A pool robot is pushed by a water jet from a head that turns on top of it. You design the head's upper shell. From 1.3 L/s it must make 2.3 N of thrust, level, in one direction. The impeller's swirl must turn the head.

Heights are from the pool floor, x along the jet from the turning axis. A flat floor closes the head at 159.5 mm and follows your outline; the joint must be tight and permanent. The floor has a ridge under your wall, 0.7 mm wide and 0.4 mm high, that can melt in a weld, and round the chamber a lip of 56.6 mm radius that reaches up inside your wall to 161.1 mm. An acetal bush carries the head: its flange, 24 mm across, ends at 180.7 mm, and its 7 mm sleeve at 182.6 mm. On that lies a 9 mm washer, under a pin's head that reaches 185.4 mm. Fixed parts inside reach 27.5 mm radius up to 175 mm height, and 37 mm radius up to 166 mm.

A pawl lies across the nozzle on 2.5 mm pins at x 60, 173 mm high, 10.5 to 13.5 mm off centre. The pins rest in open cradles on the floor, which reach up to 174.5 mm, and must not rise. The pawl's arm points inward, 30 mm long, with its top at 174.3 mm at rest; it must stop there. 30,000 a year.

The thrust sets the mouth: 1.3² / 2.3 gives at most 735 mm². Mine is about 34 mm wide and 21 mm high with rounded upper corners, some 700 mm², at x 86.

The body is a round chamber, 118 mm across, with a 2.3 mm wall and a large rounding at the top, blended into the nozzle. Two thin vanes stand inside the wall at ±110° from the nozzle. The swirl pushes on them and turns the head.

The roof's underside is at 180.7 mm, on the bush's flange. A raised crown with a 10 mm recess hides the washer and most of the pin's head. A hole of 6.9 mm grips the bush's sleeve.

Two ribs hang over the pawl's pins and keep them in their cradles, and a third stops the arm.

I use polycarbonate, moulded, because it is tough and welds ultrasonically to a floor of the same plastic. A bead round the foot widens the joint to 3 mm.

CAD program (CadQuery, mm):

```python
"""Head shell."""

from math import cos, radians, sin, tan
import cadquery as cq

DRAFT = 1
RIB_DRAFT = 0.6
CLEAR_WALL = 2.3
HEAD_R, HEAD_ROUND = 59, 16
HEAD_Z, HEAD_SEAM_Z, HEAD_TOP, CROWN_Z = 157.5, 159.5, 183, 185
HEAD_BEAD, HEAD_BEAD_Z = 0.7, 162.5
CROWN_R, CROWN_RING_R = 13.5, 27.5
NOZZLE_END, NOZZLE_HALF, NOZZLE_ROUND, NOZZLE_BLEND = 86, 19.5, 4, 30
NOZZLE_RIBS = (63, 73, 83.5)
SLEEVE_X, SLEEVE_Z, SLEEVE_STEP = 61, 177, 0.4
ROOT_RIB_X, ROOT_RIB_Z, ROOT_RIB_PROUD = 52, 173, 1.2
VANE_ANGLES, VANE_R = (-110, 110), 49.5
BUSH_SLEEVE_D = 7
PAWL_PIVOT = (60, 173)
PAWL_WIDTH = 21
PAWL_UPPER_STOP = 14


def lean(height, angle=DRAFT):
    """What a face of that height loses to its draft."""
    return abs(height) * tan(radians(angle))


def turned(corners):
    """A section (radius, height) revolved about z."""
    return cq.Workplane("XZ").polyline(corners).close().revolve(360, (0, 0, 0), (0, 1, 0))


def post(diameter, root, tip, angle=RIB_DRAFT):
    """A drafted boss or core pin along z, with that diameter at its tip."""
    return turned([(0, root), (diameter / 2 + lean(tip - root, angle), root), (diameter / 2, tip), (0, tip)])


def rib(x0, x1, y0, y1, root, tip, angle=RIB_DRAFT):
    """A drafted block along z, with those sizes at its tip."""
    more = lean(tip - root, angle)
    length, width = abs(x1 - x0), abs(y1 - y0)
    return (
        cq.Workplane("XY", origin=((x0 + x1) / 2, (y0 + y1) / 2, root))
        .rect(length + 2 * more, width + 2 * more)
        .workplane(offset=tip - root)
        .rect(length, width)
        .loft(ruled=True)
    )


def across(corners, half):
    """A section (x, z) extruded by half to either side."""
    return cq.Workplane("XZ").polyline(corners).close().extrude(half, both=True)


def head_plan(height, round_inset, nozzle_inset, end=NOZZLE_END):
    """The head's outline at that height."""
    half = NOZZLE_HALF - nozzle_inset
    root_half = half + lean(NOZZLE_END - 20, 4)
    end_half = half - lean(end - NOZZLE_END, 4)
    return (
        cq.Sketch()
        .circle(HEAD_R - round_inset)
        .polygon([(20, -root_half), (end, -end_half), (end, end_half), (20, root_half), (20, -root_half)])
        .clean()
        .vertices("<X")
        .fillet(NOZZLE_BLEND + nozzle_inset)
        .reset()
        .moved(cq.Location((0, 0, height)))
        .wires()
        .val()
    )


def head_body(inset):
    """The head's outside, or with an inset the room in it, which is open at the nozzle and below."""
    foot, top = HEAD_SEAM_Z - inset, HEAD_TOP - inset
    big, small = HEAD_ROUND - inset, NOZZLE_ROUND - inset / 2
    start = top - big
    rows = [(foot + (start - foot) * k / 3, 0) for k in range(3)]
    rows += [(start + big * sin(radians(a)), a) for a in (0, 15, 30, 45, 58, 70, 80, 90)]
    plans = []
    for height, angle in rows:
        taper = inset + lean(height - HEAD_SEAM_Z, 2) * (1 if height > HEAD_SEAM_Z else -1)
        share = 1 - cos(radians(angle))
        plans.append(head_plan(height, taper + big * share, taper + small * share**2, NOZZLE_END + inset))
    return cq.Workplane(obj=cq.Solid.makeLoft(plans))


def head_band(proud, top):
    """What stands that far out from the head's wall, from its seam up to top."""
    inset = lean(top - HEAD_SEAM_Z, 2) - proud
    plans = [head_plan(HEAD_SEAM_Z, -proud, -proud), head_plan(top, inset, inset)]
    return cq.Workplane(obj=cq.Solid.makeLoft(plans, True))


def nozzle_mouth():
    """What lies beyond the nozzle's drafted end."""
    return across([(NOZZLE_END, HEAD_Z), (NOZZLE_END + 5, HEAD_Z), (NOZZLE_END + 5, CROWN_Z), (NOZZLE_END - 0.6, CROWN_Z)], 30)


CRADLE_Y = PAWL_WIDTH / 2 + 0.3
CRADLE_TOP = PAWL_PIVOT[1] + 1.5

x, z = PAWL_PIVOT
roof = HEAD_TOP - CLEAR_WALL

# the bead round its foot, the nozzle's sleeve and the ribs at its root
sleeve = head_band(SLEEVE_STEP, SLEEVE_Z).intersect(rib(SLEEVE_X, NOZZLE_END + 5, -40, 40, HEAD_Z, CROWN_Z))
root_ribs = head_band(ROOT_RIB_PROUD, ROOT_RIB_Z).intersect(
    rib(ROOT_RIB_X - 0.6, ROOT_RIB_X + 0.6, -50, 50, HEAD_Z, CROWN_Z)
)
shell = (
    head_body(0)
    .union(head_band(HEAD_BEAD, HEAD_BEAD_Z))
    .union(sleeve)
    .union(root_ribs)
    .cut(head_body(CLEAR_WALL))
    .cut(nozzle_mouth())
)

crown = (
    turned([(0, HEAD_TOP - 1), (CROWN_R, HEAD_TOP - 1), (CROWN_R - 0.1, CROWN_Z), (0, CROWN_Z)])
    .faces(">Z")
    .edges()
    .fillet(0.8)
)
crown_ring = (
    turned([
        (CROWN_RING_R - 1.6, HEAD_TOP - 1),
        (CROWN_RING_R, HEAD_TOP - 1),
        (CROWN_RING_R - 0.1, HEAD_TOP + 1),
        (CROWN_RING_R - 1.5, HEAD_TOP + 1),
    ])
    .faces(">Z")
    .edges()
    .fillet(0.5)
)
shell = shell.union(crown).union(crown_ring)
for place in NOZZLE_RIBS:
    shell = shell.union(rib(place - 0.7, place + 0.7, -NOZZLE_HALF + 4, NOZZLE_HALF - 4, HEAD_TOP - 1, HEAD_TOP + 0.8))
shell = shell.cut(post(10, CROWN_Z + 1, HEAD_TOP - 0.4)).cut(post(BUSH_SLEEVE_D - 0.1, HEAD_TOP, roof - 1, 0))

# vanes that take the water's swirl
vane = (
    across([(45, HEAD_SEAM_Z), (HEAD_R - 1.2, HEAD_SEAM_Z), (HEAD_R - 1.8, HEAD_TOP - 1.2), (40, HEAD_TOP - 1.2)], 2)
    .edges("|Y")
    .edges(">Z")
    .edges(">X")
    .fillet(HEAD_ROUND - 1.2)
    .intersect(rib(VANE_R, HEAD_R, -0.7, 0.7, HEAD_TOP, HEAD_SEAM_Z + 2.5))
)
for angle in VANE_ANGLES:
    shell = shell.union(vane.rotate((0, 0, 0), (0, 0, 1), angle))

# keepers over the pawl's pins, and its upper stop
for side in (-1, 1):
    shell = shell.union(rib(x - 3, x + 3, side * CRADLE_Y, side * (CRADLE_Y + 1.8), roof + 1, CRADLE_TOP + 0.1))
shell = shell.union(rib(x - PAWL_UPPER_STOP, x - PAWL_UPPER_STOP + 1.8, -2.5, 2.5, roof + 1, z + 1.25))

result = shell
```
